Dew and drops on the camera window of a robotic mower have to be wiped off by an arm that swings 170 degrees; 40,000 are needed a year, for outdoor use. Its axis stands square to the glass, 9 mm below the window's lower edge, and the two lenses, 15 mm across, lie 34 mm to either side of the axis and 24 mm above it. The servo's shaft ends 4 mm behind the glass's face, 3.9 mm thick, with two flats 2.9 mm apart over its first 3 mm and an M2 thread in its end, and it gives up to 0.4 N m; the wall before it has a 7.3 mm hole with an O-ring 7 × 1 in an 8.6 mm seat, and the wiping edge is a rubber strip 39 × 4 × 0.8 mm.

The far edge of each lens lies √(34² + 24²) + 7.5 = 49 mm from the axis, so the rubber has to run out to 49 mm. I make arm and hub one moulding of UV-stabilised PA66-GF50. While it wipes, the load is only the drag of a thin rubber edge, for which ASA would do; the hub needs the stronger plastic.

The hub is 15 mm long. Its 11 mm head stays just in front of the glass plane, and a 7 mm neck goes through the wall and carries the O-ring, which is squeezed by about a fifth and greased, since the glass in the plastic would wear it. At its end a hole with flats 3 mm apart takes the shaft, so the torque doesn't depend on the screw. But an arm held fast by ice or a twig gets the servo's full 0.4 N m. Each of the shaft's flats is 2.6 mm wide and bears on half its width, so the pressure is 400 / (3 × 2.6² / 4) = 79 MPa; ASA yields at about 45 MPa, and the hole would be rounded out. PA66-GF50 bears about 150 MPa even when it is damp, 1.9 times the pressure, so the servo's torque needs no limit. An M2 screw goes in from the front, its head sunk in the hub. The O-ring doesn't shut the way along this screw and the shaft into the housing, so the screw is set with neutral silicone sealant under its head.

The arm is 3 mm thick, narrows from 6 to 4.4 mm and runs 2 mm clear of the glass. A groove 0.86 mm wide and 1.6 mm deep in its back takes the rubber, which is glued in and whose edge then reaches 0.4 mm past the glass's face and bends as it wipes.

CAD program (CadQuery, mm):

```python
"""Wiper. An arm with a groove for the rubber, and a long hub that reaches the servo's shaft.

Its axis is z, from the hub's front at z = 0 toward the glass, whose face lies at z = 8. WINDOW_X (the glass's back) and WIPER_X are places along the mower."""

import cadquery as cq

WINDOW_THICK = 1.5
WINDOW_X = -418.5
WIPER_LENGTH = 48
WIPER_X = -428  # the front of its hub; the wiper is drawn along z from there
RUBBER, RUBBER_THICK = (10, WIPER_LENGTH + 1, 4.4, WINDOW_X - WINDOW_THICK - WIPER_X + 0.4), 0.8  # along the arm, and toward the glass, which bends its edge

x0, x1, floor, top = RUBBER

hub = (
    cq.Workplane("XZ")
    .polyline([(0, 0), (5, 0), (5.43, 1), (5.5, 6), (5.47, 7.9), (3.51, 7.9), (3.44, 15), (0, 15)])
    .close()
    .revolve(360, (0, 0, 0), (0, 1, 0))
)

arm_outline = (
    cq.Sketch()
    .polygon([(0, -3), (WIPER_LENGTH + 3, -2.2), (WIPER_LENGTH + 3, 2.2), (0, 3), (0, -3)])
    .vertices(">X")
    .fillet(2)
)
arm = cq.Workplane("XY", origin=(0, 0, 6)).placeSketch(arm_outline).extrude(-3, taper=3)

groove = (
    cq.Workplane("XY")
    .box(x1 - x0 + 0.2, RUBBER_THICK + 0.06, top - floor, centered=(False, True, False))
    .translate((x0 - 0.1, 0, floor))
)

# sealant goes under the screw's head; the flats take the servo's full 0.4 N m, which needs PA66-GF50
head_hole = cq.Workplane("XY", origin=(0, 0, 6.5)).circle(4.8 / 2).extrude(-7.5, taper=-1)
screw_hole = cq.Workplane("XY", origin=(0, 0, 6)).circle(2.2 / 2).extrude(7, taper=-0.6)
shaft_hole = (
    cq.Workplane("XY", origin=(0, 0, 12))
    .circle(4 / 2)
    .extrude(4)
    .intersect(cq.Workplane("XY", origin=(0, 0, 14)).box(6, 3, 6))
)

result = hub.union(arm).cut(groove).cut(head_hole).cut(screw_hole).cut(shaft_hole)
```
